Two of these, one turned half round, form the frame of a vehicle's two-wheel drive unit. 400 a year. Datum: unit centre x = 0, axle y = 0, floor z = 0; mm.

- 17 mm axle at z 62.5, in one piece through both halves; 510 N per wheel, centred at x 114.5.
- Two cross walls join the halves by 36 × 8 tabs at y ±29.8, z 78.
- A gearmotor plate lies against x 70, shaft (14 mm) at y −82, z 73. It slides 3 away from the axle and 1 toward it, held by M6 screws at (y, z) offsets (±12, 34) and (−6, −34). Chain pull up to 680 N, at x 89.
- An M5 screw along y at x 48, z 80 draws that plate.
- The other motor, 80 square, passes out through x 70 at y 41 and beyond.
- A floor sensor mounts across the front at y −145: M4 at x ±45, z 52.
- Chain guard: M4 at y −116, z 64 and 82.
- Rotating screw heads reach in to x 81.
- A 16 mm bore along y at x 0, z 90 is reamed after welding.

A single L of 6 mm S235 does the work of a side plate, a sensor bracket and an anchor for the chain adjuster. It is laser-cut, bent once with an 8 mm inside radius, welded to the cross walls and zinc-plated. Its outer face at x 76 clears the rotating heads by 5 mm.

The long leg ends at y 40, because the other motor passes just beyond. The short leg crosses the front; it holds the sensor's M4 threads and the hole for the M5 jack screw.

The motor's shaft and its three screws get slots with 4 mm of travel. Slots of 36.2 × 8.2 mm locate the cross walls.

Welding pulls the frame, so the axle's holes are reamed in line afterwards. A 26 mm hole in the short leg lets drill and reamer reach the 16 mm bore in the cross walls. The axle runs through both halves, so it takes the wheels' overhang in its own bending. Each plate bears 510 N upright; along y the chain adds up to 680 × 89 / 73 = 830 N, and the tyre's grip 255 N at a friction of 0.5. Together that is 1200 N, on 17 × 6 mm only 12 MPa, so the bare plate carries it without a boss.

CAD program (build123d, mm):

```python
"""Drive side."""

from build123d import *

WALL = 6
PLATE = 8
TENON_W = 36
TENON_PLAY = 0.2
WHEEL_D = 125
AXLE_Z, AXLE_D = WHEEL_D / 2, 17
SIDE_X, SIDE_Z, SIDE_END, SIDE_SHORT = 70, (31, 115), 145, 40
MOTOR_Y = 82
MOTOR_Z = 73
MOTOR_SHAFT = 14
MOTOR_CLAMPS = [(-12, 34), (12, 34), (-6, -34)]
MOTOR_TRAVEL = (-3, 1)
JACK_X = 48
JACK_Z = 80
CROSS_Y = 25.8
CROSS_Z = (50, 106)
ROCK_Z = 90
REAMER_WAY = 26
GUARD_SCREWS = [(-116, MOTOR_Z + dz) for dz in (-9, 9)]
SENSOR_HOLES = 90
SENSOR_HOLE_Z = 52
CLEAR = {3: 3.4, 4: 4.5, 5: 5.5, 6: 6.6, 8: 9}
LEFT = Rot(0, 90, 0)
FORE = Rot(90, 0, 0)


def grid(dx, dy, x=0, y=0):
    """The corners of a rectangle about x, y; its two ends if one side is 0."""
    return [(x + i, y + j) for i in sorted({-dx / 2, dx / 2}) for j in sorted({-dy / 2, dy / 2})]


def folded(points, t, r, plane=Plane.XY):
    """The section of a folded sheet: one face runs through the points, the metal lies to their left, r is the inside radius."""
    face = [Vector(*p) for p in points]
    ways = [(b - a).normalized() for a, b in zip(face, face[1:])]
    left = [Vector(-w.Y, w.X) for w in ways]
    back = [face[0] + left[0] * t, *(p + (m + n) * (t / (1 + m.dot(n))) for p, m, n in zip(face[1:], left, left[1:])), face[-1] + left[-1] * t]
    with BuildSketch(plane) as section:
        Polygon(*face, *back[::-1], align=None)
        for p, q, u, v in zip(face[1:], back[1:], ways, ways[1:]):
            inside, outside = (q, p) if u.cross(v).Z > 0 else (p, q)
            fillet(section.vertices().sort_by_distance(outside)[0], r + t)
            fillet(section.vertices().sort_by_distance(inside)[0], r)
    return section.sketch


def drill(places, d, depth=None):
    with Locations(*places):
        Hole(d / 2, depth)


out = SIDE_X + WALL
with BuildPart() as side:
    extrude(folded([(-SIDE_X, -SIDE_END), (out, -SIDE_END), (out, SIDE_SHORT)], WALL, 8, Plane.XY.offset(SIDE_Z[0])), amount=SIDE_Z[1] - SIDE_Z[0])
    with BuildSketch(Plane.YZ.offset(SIDE_X)):
        with Locations((sum(MOTOR_TRAVEL) / 2 - MOTOR_Y, MOTOR_Z)):  # slots for the motor's shaft and for the screws of its plate
            SlotCenterToCenter(MOTOR_TRAVEL[1] - MOTOR_TRAVEL[0], MOTOR_SHAFT + 6)
            with Locations(*MOTOR_CLAMPS):
                SlotCenterToCenter(MOTOR_TRAVEL[1] - MOTOR_TRAVEL[0], CLEAR[6])
        with Locations((0, AXLE_Z)):
            Circle(AXLE_D / 2)
        with Locations(*grid(2 * CROSS_Y + PLATE, 0, 0, sum(CROSS_Z) / 2)):  # for the cross walls' tabs
            Rectangle(PLATE + TENON_PLAY, TENON_W + TENON_PLAY)
    extrude(amount=WALL, mode=Mode.SUBTRACT)
    drill([Pos(0, -SIDE_END, ROCK_Z) * FORE], REAMER_WAY, WALL)  # the way to the 16 mm bore in the cross walls, for drill and reamer after welding
    drill([Pos(x, -SIDE_END, z) * FORE for x, z in grid(SENSOR_HOLES, 0, 0, SENSOR_HOLE_Z)], 4, WALL)
    drill([Pos(out, y, z) * LEFT for y, z in GUARD_SCREWS], 4, WALL)
    drill([Pos(JACK_X, -SIDE_END, JACK_Z) * FORE], CLEAR[5], WALL)

result = side.part
```
